A flooded pool robot hangs low on its battery side. A float on that side has to give at least 3 N of lift. One per robot, 10,000 a year.

It goes between a flat side plate and the sloping shell. Distances in mm, from the plate's face and from the line through two pegs:

- Pegs: 120 apart, 8 across at the plate, 14 long.
- Shell's inside: about 31 from the plate at 40 below the peg line, 26 on the line, 20 at 40 above. It curves in by another 3 at 100 to either side of the middle.
- Screw heads, 6.6 across, at 105 to either side of the middle, 12 below the line.
- A pivot block begins 41 above the line. The shell ends 45 below it.
- A belt idler on the plate can be set as high as 42 below the line.

The float is always wet in use, to 3 m depth. The shell goes on after it.

Lift is volume, so the float fills the gap as far as its neighbours allow. It is 200 x 80 mm, which stops 1.7 mm short of the screw heads, 1 mm under the pivot block and about 2 mm above the idler. Its outer face follows the shell with 0.4 mm to spare, and is cut off at 30 mm where the gap is widest. That makes about 0.38 litre, or 3.7 N before the foam's own weight.

Closed-cell foam keeps water out without a skin or a seam that could leak. It must be a stiff one: at 3 m the water presses with 0.3 bar, which can shrink a soft foam by up to 23% and leave less than 3 N. Expanded polypropylene of 60 kg/m³ hardly shrinks there. It weighs 0.2 N, which leaves about 3.5 N. Moulding gives the curved face directly, where sheet would need carving. The edges are drafted by 1.5°.

Two tapered holes, 7.2 mm at the plate, grip the 8 mm pegs and hold the float during assembly. After that the shell keeps it in place, so it needs no screws or glue.

The part in CadQuery (millimetres):

```python
"""Trim float. Fills the room between the left side plate and the shell."""

import math
import cadquery as cq

DRAFT = 1.5  # degrees
SKIN = [(77, 204.5, 181.5, 39), (150, 195, 177.5, 36), (222, 179.5, 164.5, 31)]
SKIRT_Z = SKIN[0][0]
SIDE_BOW, END_BOW = 1700, 2600  # radii of the walls, seen from above
SHELL_WALL = 3
TRIM_L, TRIM_H, TRIM_T, TRIM_Z, TRIM_PEGS = 200, 80, 30, 122, (-60, 60)
PLATE_X = 170


def bowed(z, a, b, r, side=SIDE_BOW, end=END_BOW):
    """The plan of shell and lids: four shallow arcs with round corners."""
    x, y = a, b
    for _ in range(6):  # where the arcs meet
        x, y = a - side + math.sqrt(side ** 2 - y ** 2), b - end + math.sqrt(end ** 2 - x ** 2)
    ring = [(x, -y), (a, 0), (x, y), (0, b), (-x, y), (-a, 0), (-x, -y), (0, -b), (x, -y)]
    arcs = [
        cq.Edge.makeThreePointArc(*[cq.Vector(*point, z) for point in ring[k:k + 3]])
        for k in (0, 2, 4, 6)
    ]
    plan = cq.Face.makeFromWires(cq.Wire.assembleEdges(arcs))
    return plan.fillet2D(r, plan.Vertices()).outerWire()


def skin(inset):
    """The shell's walls, moved inward; the float stays well below the deck."""
    return cq.Solid.makeLoft(
        [bowed(z - (2 if z == SKIRT_Z else 0), a - inset, b - inset, r - inset) for z, a, b, r in SKIN]
    )


# the float's own z starts at the plate's face and points outward
TRIM = cq.Location(cq.Plane(origin=(-PLATE_X, 0, TRIM_Z), xDir=(0, -1, 0), normal=(-1, 0, 0)))

outline = cq.Sketch().rect(TRIM_L, TRIM_H).vertices().fillet(12)

foam = (
    cq.Workplane("XY")
    .placeSketch(outline)
    .extrude(TRIM_T, taper=DRAFT)
    .intersect(cq.Workplane(obj=skin(SHELL_WALL + 0.4).moved(TRIM.inverse)))
)

# drafted holes for the pegs
for x in TRIM_PEGS:
    foam = foam.cut(
        cq.Workplane(
            obj=cq.Solid.makeCone(
                7.2 / 2,
                7.2 / 2 - TRIM_T * math.tan(math.radians(DRAFT)),
                TRIM_T,
                cq.Vector(x, 0, 0),
                cq.Vector(0, 0, 1),
            )
        )
    )

result = foam
```
